Rain must not get under the hinged cover of a drone's equipment bay. The seal lies on the milled frame's rim, under the cover's edge.

- Seen from above, the bay's inner edge runs from ±110 mm at 359 mm ahead of the centre to ±152 mm at 215 mm, then straight back.
- The rim's outer edge is at ±127 mm in front (365 mm ahead) and ±158 mm at the sides.
- A fixed wall closes the rear, 139 mm ahead of the centre.
- The shut cover's edge is 2.5 mm thick and stands 2 mm above the rim. Its front corners are at ±120 mm, 362 mm ahead. Between them a bead widens it to about 4 mm, from 359 to 363 mm ahead.
- In the middle of the front, the cover's edge is cut away over 53 mm for the catch. The catch's underside stands 3.5 mm above the rim and swings inward when pressed.
- Under the catch hangs a hook, 14 mm wide, that snaps under the bay's front edge. Its tip stands 2.4 mm forward of that edge, and a slope below the tip pushes the hook inward as the cover shuts.
- When the catch is pressed, the seal should lift the cover off it.
- Petrol vapour, rain, frequent opening.
- One per aircraft, 50 a year.

A seal that also has to lift the cover needs some spring. I choose closed-cell NBR sponge, 3 mm thick: shut, the cover squeezes it by a third, to 2 mm. The closed cells keep water out and NBR stands petrol vapour.

It is cut flat from self-adhesive sheet as one U, so the front corners have no joints that could leak. The open end meets the fixed rear wall.

Away from the catch, the inner edge follows the bay, and the outer edge runs level with the cover's edge in front and along the straight sides, and just outside it along the slanting sides between them, so there is foam wherever the cover's edge comes down. This makes the band 4 mm wide in front, about 11 mm at the front corners and 6 mm along the straight sides.

Under the catch, 3 mm of foam would let rain in: the catch stands 3.5 mm above the rim, which would leave a gap of 0.5 mm over 53 mm. So the seal is 4 mm thick there, and the catch presses it by 0.5 mm, lightly enough to slide over it. The extra 1 mm is a strip of the same self-adhesive sponge, 53 mm long. It is stuck on the sheet before the seal is cut, so that one cut trims both.

The hook would also tear a band that ran straight on. While its slope rides on the bay's edge, its tip passes the top of the 4 mm foam about 3.7 mm ahead of that edge, and such a band is only 4 mm wide. So the seal's inner edge steps out to 363.2 mm ahead over the middle 18 mm, and its outer edge to the rim's, at 365 mm, over the middle 53 mm. That gives the tip 0.5 mm of room and leaves 1.8 mm of foam in front of the hook, all of it under the catch.

CAD program (FreeCAD, mm):

```python
"""Cover gasket."""

import math
import FreeCAD as App
import Part
from FreeCAD import Vector

FRAME_WALL = 6
FRAME_END, FRAME_INNER, INNER_WALL = -365, -120, 12
FRAME_HALF = 158
SHOULDER_Y = -215
BAY_HALF = 110  # the side walls thicken toward the end wall, where they carry the arms' roll moment
CUTTER_R = 7.5
COVER_FRONT = -362
COVER_HALF = 120
RIM_SEAL_T = 3
CATCH_SEAL = (53, 4)  # width and thickness of the foam under the catch
HOOK_ROOM, HOOK_SEAL = 18, 1.8  # width of the room for the catch's hook; depth of the foam in front of it
BULKHEAD_Y = -139


def both_sides(half):
    """An outline from its right half."""
    return half + [(-p[0], *p[1:]) for p in reversed(half)]


def outline(points):
    """The face inside corners (x, y) or (x, y, radius)."""
    spots, runs = [Vector(p[0], p[1], 0) for p in points], []
    for k, p in enumerate(spots):
        r = points[k][2] if len(points[k]) > 2 else 0
        if not r:
            runs.append((p,))
            continue
        a = (spots[k - 1] - p).normalize()
        b = (spots[(k + 1) % len(spots)] - p).normalize()
        half = a.getAngle(b) / 2
        middle = (a + b).normalize()
        runs.append((p + a * (r / math.tan(half)), p + middle * (r / math.sin(half) - r), p + b * (r / math.tan(half))))
    edges = []
    for run, after in zip(runs, runs[1:] + runs[:1]):
        if len(run) == 3:
            edges.append(Part.Arc(*run).toShape())
        edges.append(Part.LineSegment(run[-1], after[0]).toShape())
    return Part.Face(Part.Wire(edges))


def slab(points, height):
    return outline(points).extrude(Vector(0, 0, height))


BAY = both_sides([(BAY_HALF, FRAME_END + FRAME_WALL, CUTTER_R), (FRAME_HALF - FRAME_WALL, SHOULDER_Y, 30), (FRAME_HALF - FRAME_WALL, FRAME_INNER - INNER_WALL, CUTTER_R)])


def make_cover_gasket():
    outer = both_sides([(COVER_HALF + 0.5, COVER_FRONT - 1, 8), (FRAME_HALF, SHOULDER_Y, 30), (FRAME_HALF, BULKHEAD_Y)])
    gasket = slab(outer, RIM_SEAL_T).cut(slab(BAY, RIM_SEAL_T))
    # the catch stands higher than the cover's edge
    catch = Part.makeBox(CATCH_SEAL[0], FRAME_WALL, CATCH_SEAL[1], Vector(-CATCH_SEAL[0] / 2, FRAME_END, 0))
    gasket = gasket.fuse(catch).removeSplitter()
    # the hook's tip passes here as the cover shuts
    hook = Part.makeBox(HOOK_ROOM, 2 * FRAME_WALL - HOOK_SEAL, CATCH_SEAL[1], Vector(-HOOK_ROOM / 2, FRAME_END + HOOK_SEAL, 0))
    return gasket.cut(hook).removeSplitter()


result = make_cover_gasket()
Part.show(result)
```
